Inside the thumb's worm wheel a clutch must slip at 1.6 N m, so that a knock doesn't strip the teeth. You design the hub that the wheel grips; 40 a year.

Datum: the wheel's middle plane on the pivot's axis. The wheel spans z −3 to 3. Its bore is a cone at 8° to the axis, 7.9 mm across at z 3 and narrowing toward −z, where it ends at a spring pack whose shim lies at z −2. The springs press the wheel onto you with 456 N.

From z 3.2 to 6 lies a cheek of the thumb's segment, in clear resin, which runs on for some 40 mm to one side. It must take the torque. The pivot, 5 mm thick, passes through you. It has an M5 × 0.5 thread from z 1.8 to 6 and pulls against the springs.

The clamping force should close in metal, so the pivot screws into the hub itself and the resin only takes torque. The hub is turned and milled from aluminium 7075-T6, which is light, and hard anodised for the cone.

The cone matches the wheel's 8°. Since tan 8° = 0.14 is above the greased friction of about 0.12, it doesn't seize. It ends at z −1.7, 0.3 mm short of the shim, so the wheel can seat further as it wears, up to the 0.2 mm between its face and the cheek.

In the cheek there is a 7.97 mm neck, 2.8 mm thick, with a tail 4 mm wide. Torque at 13.5 mm is 1.6 / 0.0135 = 119 N. On the 9.5 mm from neck to load, that bends the tail's root with about 150 MPa, which 7075 bears. Neck and tail are bonded, so they can't pry the pocket open. Fillets of 1.3 mm ease the root.

The thread fills the last 4.6 mm, behind a plain 5.03 mm bore that guides the pivot.

The part in OpenSCAD (millimetres):

```openscad
/* Clutch hub. */

$fn = 96;

SIDE_PLAY = 0.2;  // beside each moving resin face
REAMED = 0.03;  // on the diameter of a reamed seat
LEAD_IN = 0.3;
WHEEL_W = 6;
PIVOT_BEARING = [5, 8, 2.5];
TONGUE_W = 12;
HUB_HOLE = 8;
HUB_CONE = 8;
HUB_TAIL = 13.5;
HUB_TAIL_W = 4;
HUB_TAIL_R = 1.3;
RECESS_L = 1;
TAKE_UP = 0.3;
HUB_THREAD_L = 4.6;
HUB_D = HUB_HOLE - REAMED;
RECESS_Z = RECESS_L - WHEEL_W / 2;
HUB_KEY_Z = WHEEL_W / 2 + SIDE_PLAY;
HUB_END = RECESS_Z + TAKE_UP;
eps = 0.01;

// Of the clutch's hub and of the wheel's bore.
function cone_radius(z) = HUB_D / 2 - (HUB_KEY_Z - z) * tan(HUB_CONE);

// The hub's round neck with its tail along x.
module hub_key(d) {
    offset(r = -HUB_TAIL_R) offset(delta = HUB_TAIL_R) {
        circle(d = d);
        hull()
            for (x = [0, HUB_TAIL])
                translate([x, 0]) circle(d = HUB_TAIL_W);
    }
}

bore = (PIVOT_BEARING[0] + REAMED) / 2;
thread_r = PIVOT_BEARING[0] / 2;
back = TONGUE_W / 2;
end = cone_radius(HUB_END);

difference() {
    union() {
        translate([0, 0, HUB_KEY_Z])
            linear_extrude(back - HUB_KEY_Z) hub_key(HUB_D);
        rotate_extrude()
            polygon([
                [0, HUB_END],
                [end - 0.1, HUB_END],
                [cone_radius(HUB_END + 0.2), HUB_END + 0.2],
                [HUB_D / 2, HUB_KEY_Z],
                [HUB_D / 2 - eps, HUB_KEY_Z + eps],
                [0, HUB_KEY_Z + eps]
            ]);
    }
    rotate_extrude()
        polygon([
            [0, HUB_END - eps],
            [bore + LEAD_IN, HUB_END - eps],
            [bore + LEAD_IN, HUB_END],
            [bore, HUB_END + LEAD_IN],
            [bore, back - HUB_THREAD_L],
            [thread_r, back - HUB_THREAD_L],
            [thread_r, back + eps],
            [0, back + eps]
        ]);
}
```
